A tape robot's arm pulls cartridges out by a notch in each side. This part does the gripping: one lies on the arm, one under it, for the opposite side.

Origin: cartridge's label face u = 0 (u into the cartridge), its centre line v = 0.

- Cartridge's side: v = 52.7. Notch: u = 6 to 12, 3 mm deep, 9 mm high.
- Pivot on the arm: (-24, 49.5), a 4 mm shoulder with 1.68 mm under its head.
- A 2 mm pin at (-10, 0) works both parts. A solenoid moves it 6 mm toward +u to open; a 0.6 N spring returns it.
- Open, the part must clear the cartridge's side.
- Without power the grip must hold. A cartridge resists with 7 N, perhaps on one side only.
- Beside the cartridge, the arm's horn begins at v = 53.2 and reaches outward.
- 4,000 a year.

Since the part works either way up, it must be flat and alike on both faces. Stainless steel 304 of 1.52 mm fits under the pivot's head with 0.16 mm of play. It is cut by laser, which needs no die at 4,000 a year, and blackened.

The tooth reaches v = 50.2, which is 2.5 mm into the notch. Its pulling face is at u = 6.8, 0.8 mm behind the notch's edge, so it drops in freely.

The tooth lies outboard of the pivot's line at v = 49.5. A pull therefore turns it inward, and the grip holds without power. With all 7 N on one tooth, 3.2 mm from its root, the stress is 7 x 3.2 / (1.52 x 3.7² / 6) = 6 MPa.

A long arm runs to the centre line and ends in an open fork, 2.2 mm wide for the 2 mm pin. The pin's 6 mm on a lever of 49.5 mm lifts the tooth by 3.7 mm, which clears the cartridge by 1.2 mm.

The part in CadQuery (millimetres):

```python
"""Finger. One lies on the arm and one, turned over, under it. The solenoid's pin in the fork opens the tooth; the pivot lies inboard of the tooth, so a pull shuts it."""

import cadquery as cq

T2 = 1.52
CART_W = 105.4
NOTCH = (6, 12)
FINGER_PIVOT = (-24, 49.5)
FINGER_BITE = 2.5
HORN = (10.5, CART_W / 2 + 0.5)
GRIP_PIN = (2, 12)
GRIP_U = -10

(u, v), side, tip, back, fork = FINGER_PIVOT, HORN[1] + 0.2, CART_W / 2 - FINGER_BITE, NOTCH[0] + 0.8, GRIP_PIN[0] / 2 + 0.1

blank = (
    cq.Workplane("XY")
    .polyline([
        (u - 4, v - 4), (u + 7, v - 4), (GRIP_U - 2.7, 41), (GRIP_U - 2.7, -4), (GRIP_U + 2.7, -4), (GRIP_U + 2.7, 41), (-2, side),
        (back, side), (back, tip), (back + 2, tip), (HORN[0], side), (HORN[0], side + 4), (u + 6, side + 4), (u - 4, v + 4),
    ])
    .close()
    .extrude(T2)
    .edges("|Z")
    .filter(lambda e: e.Center().y > 0 and e.Center().x < 0 or e.Center().y > side + 1)
    .fillet(1.5)
)

# fork slot and pivot hole
openings = (
    cq.Workplane("XY")
    .moveTo(GRIP_U, -1).rect(2 * fork, 6)
    .moveTo(u, v).circle(4.2 / 2)
    .extrude(T2)
)

result = blank.cut(openings)
```
